- Front of a toy drone's tilting camera. It holds the camera module and closes the barrel.
- Barrel mouth: 17.5 mm inside and 19.7 mm outside. On its diagonals the inside is only about 17.38 mm, from the draft of the barrel's halves. From side to side the inside narrows to about 17.25 mm at 1.2 mm from the mouth. Two ribs in it, 2.0 mm wide at the top and 1.2 mm at the bottom, start 0.4 mm inside the mouth and reach in to 7.6 mm from the axis. They must allow only one way up.
- Module: 6.5 x 6.5 x 2.6 mm, with a lens 4.6 mm across and 1.5 mm high on its front. It is fitted from behind, centred on the axis.
- With the camera straight down, the face's edge rests on a fixed stop 10.1 mm from the axis.
- The face is glued to the barrel and seen from close by.
- 200,000 a year, dry use, turned by a fingertip.

The face is a lid, a lens hood and a module holder in one ABS injection moulding, drawn along its axis. ABS takes glue well and gives a clean visible surface.

A rim 20.2 mm across covers the barrel's edge and provides the surface that meets the stop. Behind it a skirt, 1.6 mm deep, enters the mouth. It is 17.1 mm across at the mouth and tapers to 17.0 mm at 1.2 mm in, which leaves at least 0.12 mm all round. A skirt 0.2 mm wider would have 0.1 mm of clearance at the sides, top and bottom of the mouth, but only about 0.04 mm on the diagonals, and about 0.03 mm at each side 1.2 mm in, where the barrel narrows. The mouldings vary by more than that, so some faces would jam. Two notches, 2.24 and 1.44 mm wide, clear the ribs by 0.12 mm a side and let the face turn by 0.8 degrees at most before it is glued. The wide rib doesn't enter the narrow notch, so the face can't go in upside down.

The module drops into a 6.6 mm square pocket from behind. Its lens ends right behind a 1.6 mm hole, which widens toward the front so that it takes less from the view. Outside the hole the front opens as a shallow dish in 0.3 mm steps. Six small recesses ring the hole.

The square pocket runs on past the module to the back of the hole's wall, with sides 0.7 mm thick. The module rests on the ends of four ribs 0.7 mm wide, one in the middle of each side, that reach in 0.5 mm and clear the lens by as much. With only a round hole for the lens, the plastic about it would be solid from the dish to the module's seat: 3 mm or more deep, and 1.2 mm wide at the sides and 2.8 mm at the corners, on a face that is otherwise 1.1 to 1.5 mm thick. The dish would show sink marks there. The pocket leaves 1.1 to 1.4 mm behind the dish, and 1.7 mm in its corners. Its sides and ribs are half as thick as the 1.4 mm wall that they stand on, which is the usual guard against sink marks, and at 3 mm deep they still fill.

CAD program (build123d, mm):

```python
"""Camera face. Its axis is z and it looks up; z = 0 lies on the barrel's mouth."""

from math import radians, tan
from build123d import *

ABS_WALL = 1.1
DRAFT = 1.0
DEEP_DRAFT = 0.6
BARREL = [(-11.8, 9.85, 9.85, 9.85, 2.0), (-9.5, 9.65, 10.0, 9.9, 2.15), (-6.5, 9.6, 11.0, 10.6, 3.0), (-3.0, 9.6, 11.3, 10.8, 3.5), (12.0, 9.6, 11.3, 10.8, 3.5)]
FACE_R, FACE_T, FACE_STEPS, FACE_STEP, APERTURE_D = 10.1, 1.3, (8.5, 6.8, 5.5, 4.2, 2.9), 0.3, 1.6
FACE_KEYS = {1: 2.0, -1: 1.2}  # widths of the ribs in the upper and the lower half that clock the face
MODULE_W = 6.5
LENS_D = 4.6
LENS_H = 1.6  # the room for the lens, 0.1 more than its height
RIB_T = 0.7  # the pocket's sides and the ribs that the module rests on, thin so that the dish doesn't sink
LOW = (Align.CENTER, Align.CENTER, Align.MIN)


def lean(height, angle=DRAFT):
    return height * tan(radians(angle))


def turned(profile, angle=360):
    """A solid of revolution about z, from its (r, z) corners."""
    with BuildPart() as solid:
        with BuildSketch(Plane.XZ):
            Polygon(*profile, align=None)
        revolve(axis=Axis.Z, revolution_arc=angle)
    return solid.part


def post(d, foot, tip, draft=DEEP_DRAFT):
    """A round boss or core pin on the z axis, d across at its tip and wider toward its foot."""
    return turned([(0, foot), (d / 2 + lean(abs(tip - foot), draft), foot), (d / 2, tip), (0, tip)])


def block(x0, x1, y0, y1, foot, tip, draft=0.0):
    """A box with these sides at its foot, which narrows by the draft toward its tip."""
    with BuildPart() as solid:
        with BuildSketch(Plane.XY.offset(foot)):
            with Locations(((x0 + x1) / 2, (y0 + y1) / 2)):
                Rectangle(abs(x1 - x0), abs(y1 - y0))
        extrude(amount=tip - foot, taper=draft)
    return solid.part


FACE_FLOOR = FACE_T - 0.4 - FACE_STEP * (len(FACE_STEPS) - 1)
FACE_SEAT = FACE_FLOOR - ABS_WALL - LENS_H

mouth = BARREL[0][1] - ABS_WALL - 0.25  # the skirt's radius 1.2 mm in, where the barrel has narrowed by 0.12
dish = [(r - 0.15 * k, FACE_T - 0.4 - FACE_STEP * (n - 1 + k)) for n, r in enumerate(FACE_STEPS) for k in (0, 1) if n]
with BuildPart() as face:
    add(turned([(APERTURE_D / 2, FACE_FLOOR - ABS_WALL), (FACE_STEPS[-1] + 0.5, FACE_FLOOR - ABS_WALL), (mouth - ABS_WALL, -0.35), (mouth - ABS_WALL + 0.05, -1.6), (mouth - 0.3, -1.6),
                (mouth, -1.2), (mouth + 0.05, 0), (FACE_R, 0), (FACE_R - 0.02, FACE_T - 0.3), (FACE_R - 0.3, FACE_T), (FACE_R - 0.8, FACE_T), (FACE_R - 1, FACE_T - 0.25),
                (FACE_STEPS[0] + 0.3, FACE_T - 0.1), (FACE_STEPS[0], FACE_T - 0.4), *dish, (APERTURE_D / 2 + 0.2, FACE_FLOOR)]))
    with Locations((0, 0, FACE_FLOOR - 0.25)):
        with PolarLocations(APERTURE_D + 0.2, 6):
            Cylinder(0.4, 1, align=LOW, mode=Mode.SUBTRACT)
    # the notches for the barrel's keys, and the pocket of the camera module
    for side, width in FACE_KEYS.items():
        add(block(-width / 2 - 0.12, width / 2 + 0.12, side * (mouth - ABS_WALL - 0.3), side * FACE_R, -0.35, -2), mode=Mode.SUBTRACT)
    half = MODULE_W / 2 + 0.05
    add(block(-half - RIB_T, half + RIB_T, -half - RIB_T, half + RIB_T, FACE_FLOOR - 0.3, FACE_SEAT - 1.4, DEEP_DRAFT) - post(FACE_STEPS[-1] * 2, FACE_FLOOR - ABS_WALL, 2, 0))
    add(block(-half, half, -half, half, FACE_FLOOR - ABS_WALL, FACE_SEAT - 2, -DEEP_DRAFT), mode=Mode.SUBTRACT)
    # four ribs beside the lens, whose ends are the module's seat
    with PolarLocations(0, 4):
        add(block(LENS_D / 2 + 0.5, half + 0.2, -RIB_T / 2, RIB_T / 2, FACE_FLOOR - ABS_WALL + 0.2, FACE_SEAT, DEEP_DRAFT))

result = face.part
```
